- Carries the clip for two motor leads on a robot's hand, in the narrow gap under the wrist motor. The leads must be laid and changed with the motor on.
- Datum: midway between two M4 screws of the hand's cap, which stand at y = ±56.3.
- Over the cap, the motor leaves a gap of 15 mm. It covers y = −40 to 40.
- The clip is bought: it takes an 8 and a 6 mm lead, stands 12 mm high and has one M5 hole, which belongs at x = 12.5, y = 17.
- The leads flex as the wrist bends 130° each way, and tug lightly at the clip.
- Splashes and grinding dust; 400 pieces a year.

No tool reaches the clip under the motor. So the clip is closed on its leads in the open, on a loose strip, which is then slid into the gap. The strip is 127 mm long, and its two 4.5 mm holes lie 16 mm clear of the motor on each side, where a key can reach the screws.

Height settles the thickness. The clip takes 12 of the 15 mm, so a 2 mm sheet leaves about 1 mm, and a 3 mm sheet almost nothing. Steel DC01 is stiff enough at 2 mm, since the strip lies flat on the cap. It is cut by laser and painted.

A 5 mm hole takes a pressed-in M5 stud whose head lies flush underneath, so the strip still slides and sits flat. The strip is 27.5 mm wide round the stud, and narrows to 14 mm at its ends.

CAD program (build123d, mm):

```python
"""Lead holder. Its origin lies at x = 12.5, y = 0 from the brief's datum, and z = 0 bears on the cap."""

import math
from dataclasses import dataclass
from build123d import *

CLEAR = {3: 3.4, 4: 4.5, 5: 5.5, 6: 6.6, 8: 9, 10: 11, 12: 13.5, 16: 17.5}
CAP_R = 73


def moved(plane, x=0, y=0, z=0):
    return Plane(plane.location * Pos(x, y, z))


def polar(r, angle):
    return r * math.cos(math.radians(angle)), r * math.sin(math.radians(angle))


def box_edge(x0, x1, y0, y1, r=0):
    return tuple((x, y, r) if r else (x, y) for x, y in ((x1, y1), (x0, y1), (x0, y0), (x1, y0)))


def tangents(circles):
    """For circles (x, y, r) in anticlockwise order: where a taut band meets, rounds and leaves each."""
    ways = []
    for (x0, y0, r0), (x1, y1, r1) in zip(circles, [*circles[1:], circles[0]]):
        ways.append(math.atan2(y1 - y0, x1 - x0) - math.acos((r0 - r1) / math.hypot(x1 - x0, y1 - y0)))
    spans = [(a, a + (b - a) % math.tau) for a, b in zip([ways[-1], *ways], ways)]
    return [[(x + r * math.cos(t), y + r * math.sin(t)) for t in (a, (a + b) / 2, b)] for (x, y, r), (a, b) in zip(circles, spans)]


def band(*circles):
    """The outline of a taut band round circles."""
    arcs = tangents(circles)
    edges = []
    for arc, after in zip(arcs, [*arcs[1:], arcs[0]]):
        edges += [Edge.make_three_point_arc(*arc), Edge.make_line(arc[2], after[0])]
    return Face(Wire(edges))


def oblong(x0, x1, y0, y1, r):
    return band((x1 - r, y1 - r, r), (x0 + r, y1 - r, r), (x0 + r, y0 + r, r), (x1 - r, y0 + r, r))


def square(w, h, r):
    return oblong(-w / 2, w / 2, -h / 2, h / 2, r)


def disc(d):
    return Face(Wire.make_circle(d / 2))


def corners(points):
    """For points (x, y) or (x, y, radius): each corner as one point, or as the three points of its arc."""
    out = []
    for before, p, after in zip([points[-1], *points], points, [*points[1:], points[0]]):
        c = Vector(p[:2])
        if len(p) == 2:
            out.append([c])
            continue
        a, b = (Vector(before[:2]) - c).normalized(), (Vector(after[:2]) - c).normalized()
        half = math.acos(a.dot(b)) / 2
        leg = p[2] / math.tan(half)
        out.append([c + a * leg, c + (a + b).normalized() * (p[2] / math.sin(half) - p[2]), c + b * leg])
    return out


def outline(*points):
    """A polygon whose corners may be rounded."""
    spots, edges = corners(points), []
    for spot, after in zip(spots, [*spots[1:], spots[0]]):
        if len(spot) == 3:
            edges.append(Edge.make_three_point_arc(*spot))
        edges.append(Edge.make_line(spot[-1], after[0]))
    face = Face(Wire(edges))
    return face if face.normal_at().Z > 0 else -face


def raised(plane, sketch, height, taper=0, mode=Mode.ADD):
    """Extrudes a sketch from a plane along its normal."""
    return extrude(plane * sketch, height, dir=plane.z_dir, taper=taper, mode=mode)


CAP_SCREWS = tuple(polar(CAP_R - 8, a) for a in range(-120, 121, 40))
HAND_CLIP = (-20, 17)       # the place of the clip's hole, from the centre of the cap's screw circle


@dataclass(frozen=True)
class Sheet:
    """edge: corner points, or a diameter. holes: (x, y, diameter), or (x, y, diameter, "drill" or "ream"). windows: (x, y, width, height, radius). Bends have a radius of t."""
    t: float
    edge: object
    holes: tuple = ()
    windows: tuple = ()
    flaps: tuple = ()

    def plane(self, flap):
        return Plane(Rot(0, 0, flap.turn) * Pos(flap.reach, 0, 2 * self.t) * Rot(0, -flap.angle, 0) * Pos(0, 0, -2 * self.t))


def sized(points, *size):
    return tuple((x, y, *size) for x, y in points)


HOLDER_SCREWS = tuple((x - HAND_CLIP[0], y) for x, y in (CAP_SCREWS[0], CAP_SCREWS[-1]))
HOLDER_STUD = (0, HAND_CLIP[1])
HOLDER_END = 7
HOLDER_SIDE = ((8, HAND_CLIP[1] + 10, 6), *[(HOLDER_SCREWS[1][0] + side * HOLDER_END, HOLDER_SCREWS[1][1] + HOLDER_END, 6) for side in (1, -1)])
LEAD_HOLDER = Sheet(2, (*HOLDER_SIDE, *[(x, -y, r) for x, y, r in HOLDER_SIDE[::-1]]), (*sized(HOLDER_SCREWS, CLEAR[4]), (*HOLDER_STUD, 5)))
sheet = LEAD_HOLDER

t = sheet.t
with BuildPart() as p:
    raised(Plane.XY, outline(*sheet.edge) if isinstance(sheet.edge, tuple) else disc(sheet.edge), t)
    for x, y, w, h, r in sheet.windows:
        raised(moved(Plane.XY, x, y), square(w, h, r), t, mode=Mode.SUBTRACT)
    for flap in sheet.flaps:
        turn, (y0, y1) = Rot(0, 0, flap.turn), (flap.edge[0][1], flap.edge[-1][1])
        root = turn * Plane.YZ.offset(flap.reach).location * outline(*box_edge(y0, y1, 0, t))
        revolve(root, Axis((flap.reach, 0, 2 * t), (0, -1, 0)).located(turn), flap.angle)
        raised(sheet.plane(flap), outline(*flap.edge), t)
    for plane, holes in [(Plane.XY, sheet.holes), *[(sheet.plane(flap), flap.holes) for flap in sheet.flaps]]:
        if holes:
            add([Solid.make_cylinder(d / 2, t, moved(plane, x, y)) for x, y, d, *_ in holes], mode=Mode.SUBTRACT)

result = p.part
```
